This piece joins the crank of a fruit crusher to its shaft, and must let the buyer take the crank off for storage. The shaft ends in an M16 x 1.5 right-hand thread, 23 mm long from an 18 mm diameter shoulder, with the first 2.8 mm relieved. Crushing turns the crank clockwise, seen from its end. On the other side the hub is joined for good to a 20 mm square mild steel tube with a 1.5 mm wall, which has a 16.5 mm hole for the shaft's tip. Somebody leaning on the crank with the rollers jammed applies 56 N·m. It gets wet, and 2,000 are needed each year.

Work turns the crank in the direction that tightens a right-hand thread, so the hub can simply be a nut that screws itself against the shoulder. No pin or key is needed, and a hard turn backward with the rollers held releases it.

A jam clamps it with about 56,000 / (0.18 x 16) = 19 kN. I make it 19 mm long: less the 2.8 mm relief, 16.2 mm of thread engages, one full diameter. The shaft's last 4 mm pass into the tube's hole.

It is turned from 24 mm hexagon bar, the usual spanner size for M16, in S355, which welds well to the tube. The end at the shoulder has its corners chamfered and the end at the tube stays square for the weld. The thread is cut after welding, so heat can't distort it, and masked when the crank is powder coated. That leaves it bare, and wet it could rust solid on the shaft, so I have it coated with food-grade grease at assembly, and the instructions tell the buyer to grease it again each time the crank goes on. The 0.18 in the clamping sum is for a greased thread.

CAD program (FreeCAD, mm):

```python
"""Crank hub, with the tube's end on z = 0 and the shoulder's end on top."""

import FreeCAD as App
import Part
from FreeCAD import Vector
from math import cos, pi, sin, sqrt

THREAD_D = 16  # M16 x 1.5, masked from the powder and greased
CRANK_HUB_AF, CRANK_HUB_L = 24, 19


def hexagon(across, height):
    top_r = across / 2 - 0.5
    cone = Part.makeCone(top_r + height * sqrt(3), top_r, height)
    corner_r = across / sqrt(3)
    corners = [Vector(corner_r * cos(i * pi / 3), corner_r * sin(i * pi / 3), 0) for i in range(6)]
    outline = Part.makePolygon(corners + [corners[0]])
    return Part.Face(outline).extrude(Vector(0, 0, height)).common(cone)


hub = hexagon(CRANK_HUB_AF, CRANK_HUB_L).cut(Part.makeCylinder(THREAD_D / 2, CRANK_HUB_L))

result = hub
Part.show(result)
```
